Nitrogen has to get from a flow controller near the cabinet's floor to a manifold higher up; this is the line between them, 40 a year.

Datum: the controller's outlet stub, x along its flow, y to the rear, z up. The stub is 6.35 mm outside with a 4.6 mm bore and points along +x. The manifold's socket is 6.4 mm wide and faces the rear; the line ends on its floor at (40.2, 101.7, 445.3). Both joints are permanent and vacuum tight.

Heated cylinders and their rack fill the space from y -50 to +45, from z +135 upward and, beyond x +55, from the floor up. Behind them the way is free. The gas is clean, at up to 2 bar, and the line is also pumped to vacuum. The manifold runs warm. Our bender needs a short straight length at each end.

The straight way up is blocked by the cylinders, and the socket can only be entered from behind. So the line goes along the floor to the rear, rises there, and turns forward into the manifold.

It is one piece of 316L tube, 6.35 mm outside with a 0.9 mm wall. That matches the stub's bore and needs no joint on the way, so only the two end welds can leak. It runs 40.2 mm along x, back to y 151.7, up to z 445.3, and 50 mm forward to the socket's floor. The riser stands more than 100 mm behind the cylinders' space.

All three bends have a 20 mm radius, about three tube diameters, so one bending tool makes them all. Straight lengths of 20 mm at the stub and 30 mm at the socket are left for the bender's clamp and for welding. The developed length is about 661 mm.

The part in CadQuery (millimetres):

```python
"""Carrier tube."""

import cadquery as cq

X, Y, Z, ORIGIN = cq.Vector(1, 0, 0), cq.Vector(0, 1, 0), cq.Vector(0, 0, 1), cq.Vector(0, 0, 0)
BAY_TOP = 785
DECK_T = 12.7
DECK_Z = BAY_TOP + DECK_T
INSULATOR_T = 3
INSULATOR_SEAT = 2.5
SERVICE_Z = 171
CARRIER_Y = 208
REACTOR = cq.Vector(320, 292, DECK_Z + INSULATOR_T - INSULATOR_SEAT)
FOOT_H = 1.5
PORT_AT = 88
GAS_TUBE = 6.35
GAS_WALL = 0.9
GAS_BEND = 20
SOCKET = 3
GASKET_T = 0.7
GLAND_L = 43
HEADER_SEAT = 4
VALVE = 28
SWEEP_AT = 6
LINE_VALVE_L = 57
MFC_L = 124


def bent(points, r, d, bore):
    """Tube along the points, bent at each corner to a centre-line radius r."""
    path = cq.Wire.makePolygon(points).fillet(r)
    return cq.Workplane("YZ").circle(d / 2).circle(bore / 2).sweep(path)


INLET = cq.Vector(PORT_AT, -PORT_AT, 0)
WELD_END = GLAND_L - SOCKET  # from a body's face to the bead of its welded end
BRANCH = HEADER_SEAT + GLAND_L + GASKET_T  # from a header's axis to the bead that it meets
INLET_TIP = REACTOR + INLET + Z * (FOOT_H - WELD_END)
OUTLET_HEADER = INLET_TIP - Z * BRANCH
MIDDLE_VALVE = OUTLET_HEADER - Z * (BRANCH + WELD_END + VALVE / 2)
CARRIER_HEADER = MIDDLE_VALVE + cq.Vector(0, VALVE / 2 + WELD_END + BRANCH, SWEEP_AT)
BULKHEAD_SEAT = 12
LINE_VALVE = cq.Vector(BULKHEAD_SEAT + GLAND_L + GASKET_T + LINE_VALVE_L / 2, CARRIER_Y, SERVICE_Z)
MFC = LINE_VALVE + X * (LINE_VALVE_L / 2 + 2 * (GASKET_T + GLAND_L) + MFC_L / 2)
FEED = MFC + X * (MFC_L / 2 + GASKET_T + GLAND_L)


def carrier_path():
    end = CARRIER_HEADER + Y * HEADER_SEAT - FEED
    behind = end.y + 2.5 * GAS_BEND
    return [
        ORIGIN,
        cq.Vector(end.x, 0, 0),
        cq.Vector(end.x, behind, 0),
        cq.Vector(end.x, behind, end.z),
        end,
    ]


result = bent(carrier_path(), GAS_BEND, GAS_TUBE, GAS_TUBE - 2 * GAS_WALL)
```
